This part grips smooth, dry, flat sheets for a vacuum gripper and is replaced when worn. 50,000 are needed a year, cheaply.

Distances run from the holder's flat face (a 14 mm hexagon) toward the sheet:
- A hollow steel screw on the centreline, fitted from the sheet side, M5 thread first, clamps the part. Its 6.4 mm stem fills 0 to 5 mm and bottoms on the holder. Its head, 10.5 mm across with 0.4 mm edge radii, fills 5 to 7.5 mm.
- The joint must be airtight without added seals.
- The head must not touch the sheet.
- The relaxed part may reach 15 mm.
- Pressed flat, it must stay within a 40 mm circle.
- It works at 0.6 bar of vacuum, lifts 14.7 N and must survive 30 N.
- It must follow 3 mm of unevenness.
- Expect sun, weather and ozone, but no oil.

Weather and ozone without oil point to EPDM. I choose 65 Shore A, compression moulded in one piece.

The screw sets the middle. A 5.9 mm web over the 5 mm stem is squeezed by 0.9 mm, which seals it on the holder. The 6 mm hole grips the 6.4 mm stem, and a 6.5 mm mouth guides it in. An 11.5 mm counterbore clears the head by 0.5 mm all round. A bead around it meets the sheet before the steel does.

The lift sets the rim. Sealing on 29.5 mm gives 683 mm² × 0.06 N/mm² = 41 N, which leaves room for the lip sliding inward under load. The rim is 31 mm and spreads to about 33 mm when flat. From rim to bead there is 3.7 mm of stroke.

The skirt thins from 2.5 mm at its root to 1.3 mm at the sealing band, so the lip conforms first. A bevel outside the land keeps the mould's parting line, and its flash, off the seal.

The part in build123d (millimetres):

```python
"""Cup, relaxed. Z = 0 is where the rim meets the sheet, and Z rises to the holder, whose face meets the seat at Z = 12.9."""

from math import radians, tan
from build123d import *

RIM_D = 31
HEIGHT = 13
BOSS_D = 16
BOSS_EDGE_R = 1.7
SEAT_D = 12.4  # fine step in the top face, where the holder's face seals
SEAT_DEPTH = 0.1
HOLE_D = 6
LEAD_IN_D = 6.5  # the mouth in the counterbore, where the screw's stem enters
LEAD_IN_LENGTH = 1
COUNTERBORE_D = 11.5
COUNTERBORE_Z = 7  # its floor passes the load to the screw's head
COUNTERBORE_R = 0.5  # corner of that floor
FLARE_R = 4.5
SHOULDER_D = 24
SHOULDER_Z = 4
SHOULDER_SLOPE = 15
LIP_CROWN_R = 16
RIM_Z = 0.6  # top of the rim's edge
BEVEL_Z = 0.2  # the mould parts here, clear of the land
LAND_D = 30
SEAL_D = 29.5
BAND_D = 27
BAND_Z = 0.9
DISH_R = 40
DISH_DEPTH = 4
BEAD_D = 14.3
BEAD_SLOPE = 15
BEAD_EDGE_R = 0.4


def circle_edge(part, d, z):
    """The circular edge of diameter d at height z."""
    circles = part.edges().filter_by(GeomType.CIRCLE)
    return [e for e in circles if abs(e.radius - d / 2) < 0.01 and (e.arc_center - Vector(0, 0, z)).length < 0.01]


boss_foot_z = SHOULDER_Z + (SHOULDER_D - BOSS_D) / 2 * tan(radians(SHOULDER_SLOPE))
bead_z = DISH_DEPTH - (BEAD_D - COUNTERBORE_D) / 2 * tan(radians(BEAD_SLOPE))
shoulder, rim = (SHOULDER_D / 2, SHOULDER_Z), (RIM_D / 2, RIM_Z)
bead_root, band = (BEAD_D / 2, DISH_DEPTH), (BAND_D / 2, BAND_Z)
upward = (Align.CENTER, Align.CENTER, Align.MIN)

with BuildPart() as cup:
    # Boss and skirt
    with BuildSketch(Plane.XZ):
        with BuildLine():
            Polyline(rim, (RIM_D / 2, BEVEL_Z), (LAND_D / 2, 0), (0, 0), (0, HEIGHT),
                     (BOSS_D / 2, HEIGHT), (BOSS_D / 2, boss_foot_z), shoulder)
            RadiusArc(shoulder, rim, LIP_CROWN_R)
        make_face()
    revolve(axis=Axis.Z)
    fillet(circle_edge(cup, BOSS_D, HEIGHT), BOSS_EDGE_R)
    fillet(circle_edge(cup, BOSS_D, boss_foot_z), FLARE_R)

    # Sealing band, dish and stop bead
    with BuildSketch(Plane.XZ):
        with BuildLine():
            Polyline(band, (SEAL_D / 2, 0), (0, 0), (0, bead_z), (COUNTERBORE_D / 2, bead_z), bead_root)
            RadiusArc(bead_root, band, DISH_R)
        make_face()
    revolve(axis=Axis.Z, mode=Mode.SUBTRACT)

    # Counterbore for the screw's head
    Cylinder(COUNTERBORE_D / 2, COUNTERBORE_Z, align=upward, mode=Mode.SUBTRACT)
    fillet(circle_edge(cup, COUNTERBORE_D, bead_z), BEAD_EDGE_R)
    fillet(circle_edge(cup, COUNTERBORE_D, COUNTERBORE_Z), COUNTERBORE_R)

    # Stem hole, with the holder's seat above it and the screw's lead-in below
    with Locations((0, 0, HEIGHT)):
        CounterBoreHole(HOLE_D / 2, SEAT_D / 2, SEAT_DEPTH)
    with Locations((0, 0, COUNTERBORE_Z)):
        Cone(LEAD_IN_D / 2, HOLE_D / 2, LEAD_IN_LENGTH, align=upward, mode=Mode.SUBTRACT)

result = cup.part
```
